For transport, a robot's lift has to be locked to the wall in front of it by hand. Take the lever's pivot as datum: a 4.2 mm post under a steel plate, ending 4 mm below the plate's underside in a screw head. A wave spring, 0.9 mm high when fitted, sits between plate and lever.

The plate's edges lie 14 mm in front of the pivot, 29 mm behind it and 26 mm to its left. The wall is 1 mm thick, its middle 27.5 mm in front. Its slot runs from 5 mm left to 18 mm right of the pivot, and from 0.4 to 4.4 mm below the plate's underside. The plate also has a 3.2 mm wide arc slot at 14 mm radius, from straight behind round 60 degrees to the left, to limit the swing. If the lift's drive lets go, the lever carries 25 N. To the left, a toothed track stands 9 to 30 mm from the pivot, but 16 to 27 mm in front of it; the wall's side flange, 32.5 mm to the left, ends 3 mm behind the pivot. Farther back, other parts begin 40 mm to the left. 3,000 are made yearly.

A hand-worked part with a bore and a peg is simplest as one moulding. Acetal slides on the post without a bush, and a blue colour makes the lever easy to find.

It is a straight bar, 8 mm wide and 3 mm thick, with a 12 mm boss round a 4.4 mm bore. The thickness leaves 0.5 mm above and below in the wall's slot. The front end reaches 29.5 mm, so it passes right through the wall. The rear end reaches 36 mm and shows 7 mm behind the plate when locked; swung through 60 degrees, it shows about 6 mm at the plate's left edge. A finger can reach it in both positions.

A 3 mm peg, 14 mm behind the pivot, runs in the arc slot and stops the lever at both ends.

When the lift drops, the wall pushes the tip up and the bar bears on the plate's front edge: 25 x 13.5 / 12 = 28 MPa, about half of what acetal stands.

CAD program (FreeCAD, mm):

```python
"""Lock lever. The pivot is at x = y = 0, +y points to the rear, and z = 0 lies 33 mm below the plate's underside."""

import FreeCAD as App
import Part
from FreeCAD import Vector

T = 1
FRONT_WALL = 3
STANDOFF_D = 4.2
ROBOT_H = 34
LOCK_AT = (-64, 30)
LOCK_PEG = 14

LOCK_Z = (ROBOT_H - T - 3.9, ROBOT_H - T - 0.9)
THICKNESS = LOCK_Z[1] - LOCK_Z[0]
Y0, Y1 = FRONT_WALL - 2.5 - LOCK_AT[1], 36

# Turned so that the cylinder's seam lies inside the lever
hub = Part.makeCylinder(6, THICKNESS, Vector(0, 0, LOCK_Z[0]))
hub = hub.rotated(Vector(0, 0, 0), Vector(0, 0, 1), 90)

lever = Part.makeBox(8, Y1 - Y0, THICKNESS, Vector(-4, Y0, LOCK_Z[0]))
corners = [e for e in lever.Edges if e.BoundBox.ZLength > THICKNESS / 2]
lever = lever.makeFillet(3, corners)
lever = lever.fuse(hub).removeSplitter()

hole = Part.makeCylinder((STANDOFF_D + 0.2) / 2, THICKNESS + 2, Vector(0, 0, LOCK_Z[0] - 1))
lever = lever.cut(hole)

peg = Part.makeCylinder(3 / 2, ROBOT_H - 0.1 - LOCK_Z[1], Vector(0, LOCK_PEG, LOCK_Z[1]))

result = lever.fuse(peg)
Part.show(result)
```
